Two circuit boards must stand over a laptop's open hinge bay, without drilling the case. Design the piece that carries their posts, one a year.

Datum: the front M2.5 insert nearest the port edge, x rearward, y toward the keyboard, z from the bay's rim. The other inserts are at (0, 11), (280, 0) and (280, 11). The case ends at x = -5.5 and 285.5 and at y = -14. The keyboard's edge rises at y = 71, to 11 mm above the rim. Three catches, each 12 mm long, stand 2 mm above the rim at x = 53, 140 and 227, from y = -14 to -12.8.

The main board's M3 posts are at (33, 64), (71, 12), (122.5, -3), (165, -3) and (178, 65); the small board's are at (265, 30) and (273, -6). They screw in from above, and no hand gets below.

Laptop parts stand above the rim from x = 185 to 240 and y = -4 to 71. A cable tie needs room below at (54, 0), 15 mm along y. The boards weigh about 0.3 kg, and plugs are pushed in by hand.

All the posts belong to one plane, the bay's rim, so I use one sheet that lies on it: 1.5 mm aluminium 5052, laser-cut, with its nuts pressed in. Seven 4.2 mm holes take M3 clinch nuts, because nobody can hold a loose nut below. Four 2.7 mm holes meet the hinge inserts.

The laptop's tall parts split the sheet in two. I join the halves by a 6 mm strip along the port edge, which passes 2.5 mm clear of them. The strip carries little, since each half has its own two screws.

The main half is held at its front end and rests on the rim along the ports, but its inner edge would sag when a plug is pushed in. A tongue 20 mm wide is bent up there and over the keyboard's edge, and hangs on it by 2.3 mm.

Two large windows lighten the sheet. A small one, 10 x 19.5 mm, leaves room for the cable tie.

CAD program (CadQuery, mm):

```python
"""Board carrier.

The brief's datum, the front insert nearest the port edge, lies at (-115, -80) here; z = 0 is the bay's rim, and the axes point the same way.
"""

import cadquery as cq

CLEAR = {1.6: 1.8, 2: 2.2, 2.5: 2.7, 3: 3.4, 4: 4.5}
CLINCH = {3: (6.3, 1.5, 4.2, 0.9), 4: (7.9, 2, 5.4, 0.9)}  # clinch nuts: body and shank
BAY_TOP = 25
KEYBOARD_TOP = 36
HINGE_X = (-115, 165)
HINGE_Y = (-80, -69)
HINGE_SCREWS = [(x, y) for x in HINGE_X for y in HINGE_Y]
CARRIER_T = 1.5
CARRIER_R = 1.5
HOOK_X = 30
HOOK_W = 20
HOOK_Y = (-18, -13.5, -6.7)
CARRIER = [(-119.5, -92.5), (169.5, -92.5), (169.5, -43), (142, -43), (142, -86.5), (68.5, -86.5), (68.5, -9.5), (56, -9.5), (56, HOOK_Y[0]), (-74, HOOK_Y[0]), (-74, -9.5), (-119.5, -9.5)]
CARRIER_WINDOWS = [(-104, -54, -62, -28), (-32, 54, -74, -30), (-66, -56, -88.5, -69)]  # the small one clears the cable tie
MAIN_HOLES = [(63, -15), (-82, -16), (-44, -68), (7.5, -83), (50, -83)]
REGULATOR_HOLES = [(158, -86), (150, -50)]


def hook():
    """The bent strip that rises from the carrier's edge."""
    root, web, tip = HOOK_Y
    rise = KEYBOARD_TOP - BAY_TOP
    half = CARRIER_T / 2
    bend = CARRIER_R + half
    outer = CARRIER_R + CARRIER_T
    top = rise + CARRIER_T
    return (
        cq.Workplane("YZ", origin=(HOOK_X, 0, 0))
        .moveTo(root, 0)
        .lineTo(web - bend, 0)
        .tangentArcPoint((web + half, outer), relative=False)
        .lineTo(web + half, top - outer)
        .tangentArcPoint((web + bend, rise), relative=False)
        .lineTo(tip, rise)
        .lineTo(tip, top)
        .lineTo(web + bend, top)
        .tangentArcPoint((web - half, top - outer), relative=False)
        .lineTo(web - half, outer)
        .tangentArcPoint((web - bend, CARRIER_T), relative=False)
        .lineTo(root, CARRIER_T)
        .close()
        .extrude(HOOK_W / 2, both=True)
    )


def carrier_blank():
    """The carrier's flat part, with its windows."""
    blank = cq.Workplane("XY").polyline(CARRIER).close().extrude(CARRIER_T).edges("|Z").fillet(3)
    for x0, x1, y0, y1 in CARRIER_WINDOWS:
        window = (
            cq.Workplane("XY")
            .moveTo((x0 + x1) / 2, (y0 + y1) / 2)
            .rect(x1 - x0, y1 - y0)
            .extrude(CARRIER_T)
            .edges("|Z")
            .fillet(3)
        )
        blank = blank.cut(window)
    return blank


carrier = (
    carrier_blank()
    .faces(">Z")
    .workplane(origin=(0, 0, 0))
    .pushPoints(MAIN_HOLES + REGULATOR_HOLES)
    .hole(CLINCH[3][2])  # for M3 clinch nuts
    .faces(">Z")
    .workplane(origin=(0, 0, 0))
    .pushPoints(HINGE_SCREWS)
    .hole(CLEAR[2.5])
    .union(hook())
)

result = carrier
```
